Each side pod of our drone holds two shrouded rotors and is split across its middle. Design the front half of the right pod; turned round, it also serves as the left pod's rear half. 100 a year.

Datum: pod centre, x aft, y outboard, z up, mm. The halves meet at x=0.

- Spar: 16 tube along y at x=0, z=1. Inboard of y=-98 it bends down, radius 64, to a 43 degree slope.
- Rotor duct: axis at x=-137, y=0; 35 high; 107 outer radius; top flange 109 radius, 1 thick. It is lowered in and bonded, and pulls up with 22 N.
- Motor lead, 4.5 thick, enters the inboard edge at x=-28, z=-8.
- Underside: a cover, 42 diameter by 1.2, centred at (-44, -93), with two 2.2 tapping screws 18 either side, at (-31, -80) and (-57, -106), square to the line to the rotor's axis. A plug 20 x 11 x 10 passes there.
- Wing and tip are bonded to the straight inboard and outboard sides.

The spar bends inside the pod, so a closed sleeve could not be slid over it. Each half therefore carries half a saddle, shaped to straight and bend, and the two clasp the tube when bonded. At full thrust each rotor bends its half upward about the spar with 22 N x 0.137 m = 3 N m. The two moments oppose each other and cancel across the bonded seam, which must carry them; if one rotor stops, the saddle's bond must hold the other's 3 N m against turning on the tube.

Powder-printed PA12 gives this hollow shape without a mould. It is built flat, so that the duct's seat comes out round.

The shell is 35 mm deep, as the duct is, with a 1.2 mm wall. Its bevelled edge runs 131 mm from the rotor's axis. The duct drops into a bore of 107.2 mm radius until its flange rests flush in a 1 mm rebate. Thrust lifts it off that rebate, so the adhesive carries it.

A 9 mm hole admits the lead. Underneath, a 34 mm opening passes the plug; a rebate around it takes the cover, and two bosses take its screws.

CAD program (CadQuery, mm):

```python
"""Pod half B."""

import math
import cadquery as cq

POD_X, POD_Y, POD_Z = 137, 286, 380  # pod rotors
SIDES = (-1, 1)
WALL, PLAY = 1.2, 0.2  # sintered skins, and the gap between sintered pieces
DIHEDRAL, WING_AT = 43, (155, 374)  # the wing's middle plane passes this y, z
TUBE_D = 16
SPAR_START = 8
SPAR_END = 465
SPAR_Z = 381
SPAR_BEND = 64
POD_R = 132
POD_FLAT = 120
POD_H = 35
POD_LIP, POD_WIRE_X, POD_WIRE_Z = 109, 28, 373
PORT_R = 131.5
PORT_D = 34
PORT_COVER_D = 42
PORT_SCREW_R = 18
STRUT_ANGLE = 45


def polar(r, angle):
    return r * math.cos(math.radians(angle)), r * math.sin(math.radians(angle))


# y, z of the spar's ends and bend
SPAR_ROOT = (SPAR_START, WING_AT[1] + (SPAR_START - WING_AT[0]) * math.tan(math.radians(DIHEDRAL)))
SPAR_KNEE = (WING_AT[0] + (SPAR_Z - WING_AT[1]) / math.tan(math.radians(DIHEDRAL)), SPAR_Z)


def spar_shape(d):
    trim = SPAR_BEND * math.tan(math.radians(DIHEDRAL / 2))
    back = polar(trim, DIHEDRAL)
    path = (
        cq.Workplane("YZ")
        .moveTo(*SPAR_ROOT)
        .lineTo(SPAR_KNEE[0] - back[0], SPAR_KNEE[1] - back[1])
        .tangentArcPoint((SPAR_KNEE[0] + trim, SPAR_Z), relative=False)
        .lineTo(SPAR_END, SPAR_Z)
    )
    root = cq.Plane(origin=(0, *SPAR_ROOT), xDir=(1, 0, 0), normal=(0, *polar(1, DIHEDRAL)))
    return cq.Workplane(root).circle(d / 2).sweep(path)


def pod_profile(wall=0):
    edge, top = POD_R - 1.2 * wall, POD_H / 2 - wall
    return (
        cq.Sketch()
        .polygon([(0, -top), (POD_FLAT - wall / 2, -top), (edge, 0), (POD_FLAT - wall / 2, top), (0, top), (0, -top)])
        .vertices("not <X")
        .fillet(5 - wall)
    )


def pod_body(wall=0):
    """Half a pod, about the pod's middle."""
    plane = cq.Plane(origin=(POD_X, 0, 0), xDir=(0, -1, 0), normal=(-1, 0, 0))
    upright = pod_profile(wall)
    round_end = cq.Workplane(plane).placeSketch(upright).revolve(180, (0, 0, 0), (0, 1, 0))
    straight = cq.Workplane(plane).placeSketch(upright).extrude(POD_X - wall)
    return round_end.union(straight).union(straight.mirror("XZ"))


# in a pod's underside, with x toward the rotor
PORT = cq.Plane(
    origin=(POD_X - polar(PORT_R, STRUT_ANGLE)[0], -polar(PORT_R, STRUT_ANGLE)[1], -POD_H / 2),
    xDir=(*polar(1, STRUT_ANGLE), 0),
    normal=(0, 0, 1),
)
PORT_SCREWS = [(0, side * PORT_SCREW_R) for side in SIDES]


def make_pod_half_a():
    """Rear half of the right pod and front half of the left; it clasps the spar."""
    spar = (0, -POD_Y, -POD_Z)
    kept = (  # saddle, duct seat and the ledge of the port
        cq.Workplane(PORT)
        .circle(PORT_COVER_D / 2 + 1.5)
        .extrude(2 * WALL)
        .union(spar_shape(TUBE_D + 2.6).translate(spar))
        .union(cq.Workplane("XY", origin=(POD_X, 0, POD_H / 2 - 2.2)).circle(POD_LIP + 2).extrude(5))
    )
    duct = cq.Workplane("XY", origin=(POD_X, 0, 0)).circle(POD_LIP - 1.8).extrude(25, both=True)
    lip = cq.Workplane("XY", origin=(POD_X, 0, POD_H / 2 - 1)).circle(POD_LIP + PLAY).extrude(5)
    wire = cq.Workplane("XZ", origin=(POD_WIRE_X, -POD_R - 5, POD_WIRE_Z - POD_Z - 1)).circle(9 / 2).extrude(-22)
    return (
        pod_body()
        .cut(pod_body(WALL).cut(kept))
        .cut(spar_shape(TUBE_D + PLAY).translate(spar))
        .cut(duct)
        .cut(lip)
        .cut(wire)
        .cut(cq.Workplane(PORT).circle(PORT_D / 2).extrude(3 * WALL))
        .union(cq.Workplane(PORT).pushPoints(PORT_SCREWS).circle(2.8).extrude(7))
        .cut(cq.Workplane(PORT).pushPoints(PORT_SCREWS).circle(FRAME_PILOT / 2).extrude(7))
        .cut(cq.Workplane(PORT).circle(PORT_COVER_D / 2 + PLAY).extrude(WALL))
    )


FRAME_PILOT = 1.7

result = make_pod_half_a().mirror("YZ")
```
